This lid closes the gear housing of a pool cleaner and takes in water from a turning hose stub. Datum: the main gear axis at the housing's top face; Y to the rear.

- Housing: 104 mm bore centred on Y 12, a gland 107 mm across and 3.3 mm deep for 2.5 mm cord, and eight 4.2 mm screws at 61 mm radius.
- Gear pins, 4 mm: tops at Z 8 (Y 0) and Z -2 (Y 32). Turning parts reach Z -1 and Z -11.5 there; the first, a turbine, is 52 mm across and turns beside the second pin's end.
- Stub: its tail, 38.0 mm across at Z 14 and 38.5 mm at Z 34, turns without rubbing; a leak of 0.1 L/s is allowed.
- Stub's bearing: 52 mm outside, 7 mm high, from Z 36.8.
- Nut over the bearing: two lugs, 55.8 mm across, 16 mm wide, tops at Z 49, locked by a 45° turn and kept there by two 2.4 mm detents on a 51.3 mm circle, 12° from the lugs. Its sleeve is 52.4 mm across at the lugs, and its rim lies over the neck at Z 61.2. It pulls up with 115 N.
- The shell's 59.6 mm hole surrounds it at Z 57. On the shell lies a 3 mm flange, whose ribs, 58.9 mm across, grip the neck.
- Worst pressure 1 bar, lifting the lid with 900 N.
- 150,000 a year.

Lid, inlet and bearing housing are one ABS moulding, so the stub's upward pull goes straight to the eight screws.

- **Plate:** 3.5 mm thick, stiffened against 900 N by a hoop over the seal and eight ribs from the neck toward the screws. A 103 mm spigot squeezes the cord by 0.5 mm.
- **Inlet:** its bore follows the stub's taper with 0.15 mm of clearance. At 0.4 bar that passes about 0.06 L/s.
- **Bearing seat:** eight ribs grip with 0.045 mm on the radius and crush if the seat comes out tight.
- **Nut lock:** two grooves lead the lugs down to windows in the neck. At 115 N the lugs' flat tops bear with about 4 MPa.
- **Pins:** a three-armed spider in the inlet holds one, a boss the other, each with 0.6 mm of end play.
- **Mould:** a ring gap between neck and inlet pipe avoids a thick wall. Two slides form the windows.

CAD program (build123d, mm):

```python
"""Timer cover. The housing's top face, Z 0 in the brief, lies at Z 172 here; X and Y are the same."""

import functools
import math
from build123d import *

WALL = 2.5
DRAFT, LEAST_DRAFT = 1.0, 0.55
GRIP = 0.045
SCREW_CLEAR = 4.6
BOSS_Z = 229
BOSS_HOLE = 29.8
FLANGE_T = 3
NUT_SEAT = BOSS_Z + FLANGE_T + 1.2  # underside of the nut's rim; the gap of 1.2 over the shell's flange takes up tolerances and lets air out of the shell
NECK_R, NECK_OUT, NECK_TOP, NUT_END_Z = 26.35, BOSS_HOLE - 0.35, NUT_SEAT - 0.2, 216
LUG_R, LUG_HALF, LUG_Z, LUG_H, LOCK_TURN, DETENT_AT = 27.9, 8, 221, 2.8, 45, 102  # the nut's two lugs
LUG_RUN = 13.5  # a lug's window runs on so far, right into the groove down which the lug enters
STUB_R = 19
STUB_Z = 186
SWIVEL_BEARING, SWIVEL_BEARING_Z = (40, 52, 7), 208.8  # ball bearing 6808
CRUSH = 0.2  # both its rings sit on eight low ribs, which give where a moulded seat comes out tight
COLLAR_Z = SWIVEL_BEARING_Z - WALL
INLET_R = 16.5
SEAL_GAP = 0.15  # round the stub's tail: a clearance seal, 19 long, that doesn't rub and passes 0.06 L/s
MODULE = 1
PINION_TEETH = 11
WHEEL_TEETH = 53
GEAR_Y = MODULE * (PINION_TEETH + WHEEL_TEETH) / 2
GEAR_Z = 136.5
GEAR_STEP = 6
GEAR_PIN = 4
CASE_Y = 12
CASE_R = 52
CASE_TOP = 172
CASE_FLANGE = 57
CASE_SCREW_R = 61
CASE_EAR = 5.8
COVER_T = 3.5
SPIGOT_R = CASE_R - 0.5
GLAND_R = CASE_R + 1.5
CENTRE_PIN_Z, SIDE_PIN_Z = 100, 130  # the floors of their seats
CENTRE_PIN_L, SIDE_PIN_L, PIN_FLOAT = 80, 40, 0.6
CASE_SCREWS = [(CASE_SCREW_R * math.cos(a), CASE_Y + CASE_SCREW_R * math.sin(a)) for a in map(math.radians, range(0, 360, 45))]


def tan(degrees):
    return math.tan(math.radians(degrees))


def at_y(y):
    """Sketch plane with coordinates x, z; its normal points to -Y."""
    return Plane.XZ.offset(-y)


def at_z(z):
    return Plane.XY.offset(z)


def outline(points, plane=Plane.XY):
    """A face through corners (u, v), or (u, v, radius) where they are rounded."""
    if sum(a[0] * b[1] - b[0] * a[1] for a, b in zip(points, [*points[1:], points[0]])) < 0:
        points = points[::-1]
    face = Face(Wire.make_polygon([(p[0], p[1], 0) for p in points]))
    for u, v, radius in (p for p in points if len(p) == 3):
        face = face.fillet_2d(radius, [face.vertices().sort_by_distance((u, v, 0))[0]])
    return plane * face


def oblong(u0, u1, v0, v1, plane=Plane.XY, radius=None):
    corner = (radius,) if radius else ()
    return outline([(u0, v0, *corner), (u1, v0, *corner), (u1, v1, *corner), (u0, v1, *corner)], plane)


def block(x0, x1, y0, y1, z0, z1):
    return Solid.make_box(abs(x1 - x0), abs(y1 - y0), abs(z1 - z0), Plane((min(x0, x1), min(y0, y1), min(z0, z1))))


def blend(*faces):
    """A ruled solid through like outlines."""
    return Solid.make_loft([f.outer_wire() for f in faces], ruled=True)


def turned(points, axis=Axis.Z):
    """A solid of revolution from (radius, place along the axis)."""
    return Plane(axis.position, z_dir=axis.direction) * Solid.revolve(outline(points, Plane.XZ), 360, Axis.Z)


def upright(x, y):
    return Axis((x, y, 0), (0, 0, 1))


def pin(radius, root, tip, axis=Axis.Z, draft=DRAFT):
    """A drafted pin, or the hole that such a pin leaves: radius at its root, less at its tip."""
    return turned([(0, root), (radius, root), (radius - abs(tip - root) * tan(draft), tip), (0, tip)], axis)


def cored(radius, mouth, end, axis=Axis.Z):
    """A cored hole: radius holds at its end, and it opens toward its mouth by the least draft."""
    return pin(radius + abs(end - mouth) * tan(LEAST_DRAFT), mouth, end, axis, LEAST_DRAFT)


def rib(x0, x1, y0, y1, root, tip, draft=0.6):
    """A drafted upright rib: its sizes hold at the tip, and it grows toward its root."""
    g = abs(tip - root) * tan(draft)
    return blend(oblong(x0 - g, x1 + g, y0 - g, y1 + g, at_z(root)), oblong(x0, x1, y0, y1, at_z(tip)))


def around(shape, count, axis=Axis.Z, start=0):
    return [shape.rotate(axis, start + k * 360 / count) for k in range(count)]


def tail_radius(z):
    """The stub's tail narrows downward, and so does the bore round it."""
    return STUB_R + (z - STUB_Z) * tan(0.75)


def neck_outside(z):
    return NECK_OUT + (NECK_TOP - z) * tan(0.75)


def neck_radius(z):
    """The bore of the cover's neck, in which the nut turns."""
    return NECK_R + (z - LUG_Z) * tan(0.75)


def crush_rib(wall, rise):
    """A rib on a seat of the swivel's bearing, with a lead-in; it stands out from the wall by rise."""
    low, top = SWIVEL_BEARING_Z - 0.5, SWIVEL_BEARING_Z + SWIVEL_BEARING[2]
    return turned([(wall - 3 * rise, low), (wall + rise, low), (wall + rise, top - 1.5), (wall - 3 * rise, top)]) & block(0, 40, -0.6, 0.6, low, top)


GEAR_BORE, PIN_SEAT = GEAR_PIN / 2 + 0.1, GEAR_PIN / 2 + 0.03
GEAR_H = 2 * GEAR_STEP


def case_plate(z0, z1):
    """The flange of case or cover, drafted from z0."""
    return pin(CASE_FLANGE, z0, z1, upright(0, CASE_Y)).fuse(*[pin(CASE_EAR, z0, z1, upright(x, y)) for x, y in CASE_SCREWS])


def lug_window():
    """The window in the neck that holds a lug, as its slide forms it."""
    return blend(*[oblong(-LUG_RUN - g, LUG_HALF + 0.1 + g, LUG_Z - LUG_H - 0.4 - g, LUG_Z + g, at_y(y)) for y, g in ((18, 0), (60, 0.4))]) - pin(NECK_R - 0.5, 210, 230, draft=0)


def lug_way():
    """The groove down which a lug enters, and the notch for its detent."""
    groove = pin(LUG_R + 0.35, NECK_TOP + 1, LUG_Z - LUG_H - 0.4, draft=0.75) & rib(-LUG_HALF - 0.3, LUG_HALF + 0.3, 15, 30, NECK_TOP + 1, LUG_Z - LUG_H - 0.4, 1)
    return [groove.rotate(Axis.Z, LOCK_TURN), cored(1.25, NECK_TOP + 1, LUG_Z + 4, upright(NECK_R - 0.7, 0)).rotate(Axis.Z, DETENT_AT)]


def ring_gap(more):
    """The room between the neck and the inlet pipe inside it."""
    top, step = COLLAR_Z - 3.7 + more, STUB_Z - 3.5 + more
    return turned([(INLET_R + 2.1 - more, CASE_TOP - 1), (NECK_R + 0.9 + more, CASE_TOP - 1), (NECK_R + 0.5 + more, top), (STUB_R + 2.8 - more, top), (STUB_R + 2.5 - more, step), (INLET_R + 2.4 - more, step)])


@functools.cache
def make_timer_cover():
    centre, deck, well = upright(0, CASE_Y), CASE_TOP + COVER_T, COLLAR_Z - 1
    seat = SWIVEL_BEARING[1] / 2 + CRUSH
    with BuildPart() as cover:
        add(case_plate(CASE_TOP, deck))
        add(turned([(SPIGOT_R - 2.4, CASE_TOP - 6.5), (SPIGOT_R - 0.9, CASE_TOP - 6.5), (SPIGOT_R - 0.05, CASE_TOP - 5), (SPIGOT_R, CASE_TOP + 1), (SPIGOT_R - 2.6, CASE_TOP + 1)], centre))
        # a hoop, and a rib from the neck toward each screw
        add(turned([(GLAND_R, CASE_TOP + 1), (GLAND_R + 2.7, CASE_TOP + 1), (GLAND_R + 2.5, deck + 11), (GLAND_R + 0.2, deck + 11)], centre))
        roof = turned([(0, CASE_TOP), (70, CASE_TOP), (70, deck + 8), (NECK_OUT, deck + 22), (0, deck + 22)]) & pin(GLAND_R + 1.2, CASE_TOP, NECK_TOP, centre, 0)
        add([(Pos(0, CASE_Y) * spoke) & roof for spoke in around(rib(15, 70, -1, 1, CASE_TOP + 1, deck + 23), len(CASE_SCREWS))])
        add(turned([(0, CASE_TOP + 1), (neck_outside(CASE_TOP + 1), CASE_TOP + 1), (neck_outside(NECK_TOP - 0.7), NECK_TOP - 0.7), (NECK_OUT - 0.5, NECK_TOP), (0, NECK_TOP)]))
        add(ring_gap(0), mode=Mode.SUBTRACT)
        add(turned([(0, CASE_TOP - 1), (INLET_R - 0.2, CASE_TOP - 1), (INLET_R, STUB_Z - 1), (tail_radius(STUB_Z - 1) + SEAL_GAP, STUB_Z - 1), (tail_radius(well - 0.5) + SEAL_GAP, well - 0.5), (STUB_R + 0.9, well),
                    (seat - 1.6, well), (seat - 1.5, SWIVEL_BEARING_Z), (seat, SWIVEL_BEARING_Z), (neck_radius(NUT_END_Z), NUT_END_Z), (neck_radius(NECK_TOP - 0.6), NECK_TOP - 0.6), (NECK_R + 0.6, NECK_TOP), (0, NECK_TOP)]), mode=Mode.SUBTRACT)
        add(around(crush_rib(seat, -CRUSH - GRIP), 8, start=22.5))
        add([copy for cut in (lug_window(), *lug_way()) for copy in around(cut, 2)], mode=Mode.SUBTRACT)
        # spider and sockets for the two gear pins
        add(around(rib(3, INLET_R + 0.5, -0.8, 0.8, CASE_TOP, CASE_TOP + 10, 1), 3, start=30))
        add([turned([(0, CASE_TOP - 0.6), (4.3, CASE_TOP - 0.6), (4, CASE_TOP + 11), (2, CASE_TOP + 13), (0, CASE_TOP + 13)]), pin(4.3, CASE_TOP + 1, GEAR_Z + 2 * GEAR_H + 0.4, upright(0, GEAR_Y))])
        for y, z, top in ((0, CASE_TOP - 0.6, CENTRE_PIN_Z + CENTRE_PIN_L), (GEAR_Y, GEAR_Z + 2 * GEAR_H + 0.4, SIDE_PIN_Z + SIDE_PIN_L)):
            add(turned([(0, z - 1), (GEAR_BORE + 0.6, z - 1), (GEAR_BORE + 0.6, z), (PIN_SEAT + 0.1, z + 0.6), (PIN_SEAT, top + PIN_FLOAT), (0, top + PIN_FLOAT)], upright(0, y)), mode=Mode.SUBTRACT)
        add([pin(SCREW_CLEAR / 2, CASE_TOP - 1, deck + 1, upright(x, y), 0) for x, y in CASE_SCREWS], mode=Mode.SUBTRACT)
    return cover.part


result = make_timer_cover()
```
